A painting robot's arm wears a cloth sleeve that ends on the forearm, a smooth tube of 85 mm diameter. Seven air and signal lines come out there too, side by side along the tube and 4 mm clear of it: one of 8 mm, five of 4 mm and one of 6 mm, in a band 37 mm wide and up to 8 mm thick, whose middle lies 50.5 mm from the tube's axis. This part fills the space between tube, lines and sleeve, so that overspray stays out. The sleeve's elastic cuff is tied round it and gathers to a circle of 110 mm. The lines shift a little along the arm as the wrist turns, and must be free to. Silicone is banned from the booth. 24 are needed a year, with spares.

The part must seal on a tube, let lines slide and give a cuff something round to be tied to. A soft ring does that: EPDM sheet 12 mm thick, cut by laser, which needs no tool for 24 a year and contains no silicone.

The bore is 83.2 mm. Stretched 2% on to the 85 mm tube, the ring holds itself without glue and can be turned to suit the lines. It has no split, so it goes on before the tube's end is closed by the wrist.

The lines pass a window of 40 x 11 mm, which leaves them room to slide. But they fill only 141 of its 426 mm², and the other 285 mm² alone would let overspray into the sleeve. So two strips of soft open-cell polyurethane foam, 40 x 12 x 6 mm, are glued to the window's long sides. Together they are 12 mm thick in a window of 11 mm, so they meet where no line lies, close round the lines and give as these slide. The 8 mm line leaves them 3 mm, a quarter of their thickness, so only a very soft grade lets it slide. Most such foam is made with some silicone, so foam and glue must be grades that their makers declare free of it. They are renewed when paint has stiffened them. Outside the window the rim is 8 mm thick in the middle and 5 mm at the window's corners. A ring centred on the tube would need 126 mm for that, too much for the cuff, so the 110 mm outside is set 8 mm off centre toward the lines. On the far side 5.4 mm of rubber remain.

EPDM swells in some thinners, so the ring is a wearing part.

The part in FreeCAD (millimetres):

```python
"""Cuff collar."""

import FreeCAD as App
import Part
from FreeCAD import Vector

STRETCH = 0.021
FOREARM_PORT_NECK = 85
COLLAR_D = 110
COLLAR_OFF = 8
COLLAR_T = 12
HOSE_OFF = 8
HOSE_BAND = 42

r = FOREARM_PORT_NECK / 2
ring = Part.makeCylinder(COLLAR_D / 2, COLLAR_T, Vector(COLLAR_OFF, 0, 0))
bore = Part.makeCylinder(round(r * (1 - STRETCH), 1), COLLAR_T)

# two foam strips, glued in and not drawn, close it round the lines
slot_w = 11
slot_l = HOSE_BAND - 2
slot = Part.makeBox(slot_w, slot_l, COLLAR_T,
                    Vector(r + HOSE_OFF - 1 - slot_w / 2, -slot_l / 2, 0))
corners = [e for e in slot.Edges if e.BoundBox.ZLength > COLLAR_T / 2]
slot = slot.makeFillet(4, corners)

result = ring.cut(bore).cut(slot)
Part.show(result)
```
